Each free-running front wheel of a small rover turns on one of these, two per rover and 1,000 a year. It is fixed for good in an aluminium knuckle that has a 10 mm H7 hole, 18 mm deep. From the knuckle's face outward, the wheel hub's two ball bearings, of 8 mm bore, have their outermost faces at 1.9 and 23.1 mm; their inner rings are 10.6 mm and the outer rings' bores 14 mm in diameter. The hub must come off for service and needs 0.2 mm of end play. A bump puts 120 N on the tyre, 34 mm from the knuckle's face. Rooms are dry.

The journal is 8 mm, as the bearings ask, and it is worst loaded where it leaves the collar: 120 N x 32 mm / 50 mm³ = 77 MPa. C45 takes that with a wide margin and is hard enough for a press fit.

The shank is 10.04 mm, so it grips the aluminium without a screw. It is 16 mm long in an 18 mm hole, which leaves room for trapped air and chips, and a slim lead-in starts it straight. A collar 12 mm across and 1.9 mm thick seats on the knuckle and touches only the inner ring.

The journal ends at 23.3 mm, 0.2 mm beyond the outer bearing. A washer under an M4 screw can therefore clamp hard on the axle's end while the hub keeps its play. The thread is 11 mm deep and stops well short of the loaded root. The shank is turned first, then held in a collet for the journal, and the steel is blackened.

CAD program (CadQuery, mm):

```python
"""Stub axle. z = 0 is the collar's face on the knuckle; a screw holds the wheel's washer on the other end."""

import cadquery as cq

SEAT_X = 146
HUB_PILOT = 3
FRONT_HUB_L = 16
EDGE, BREAK = 0.5, 0.3  # lead-ins
F688 = (8, 16, 5, 18, 1.1, 10.6, 14)
FLOAT = 0.2  # end play of each pair of bearings
PRESS = 0.04  # added to the shank's diameter for the press fit
KINGPIN_X = 93
KNUCKLE_OUT = 34
COLLAR_D = 12
END_TAP = 11  # depth of the M4 thread in the outer end
STUB_SHANK_D = 10
STUB_SHANK_L = 16
STUB_COLLAR = SEAT_X - FRONT_HUB_L - F688[4] - KINGPIN_X - KNUCKLE_OUT
STUB_JOURNAL = FRONT_HUB_L + HUB_PILOT + 2 * F688[4] + FLOAT


def half_section(*points):
    """A round piece's section, as (radius, z), ready to revolve about z."""
    return cq.Workplane("XZ").polyline(points).close()


def press_shank(d, length):
    """A shank with its lead-in, up to the collar's face at z = 0."""
    r = (d + PRESS) / 2
    return [(r - EDGE, -length), (r, 2 * EDGE - length), (r, 0)]


STUB_END = STUB_COLLAR + STUB_JOURNAL


def stub_outside():
    r = F688[0] / 2
    return [(COLLAR_D / 2, 0), (COLLAR_D / 2, STUB_COLLAR), (r, STUB_COLLAR), (r, STUB_END - BREAK), (r - BREAK, STUB_END)]


axle = (
    half_section((0, -STUB_SHANK_L), *press_shank(STUB_SHANK_D, STUB_SHANK_L), *stub_outside(), (0, STUB_END))
    .revolve(360, (0, 0), (0, 1))
    .faces(">Z")
    .workplane(origin=(0, 0, STUB_END))
    .hole(4, END_TAP)  # M4
)

result = axle
```
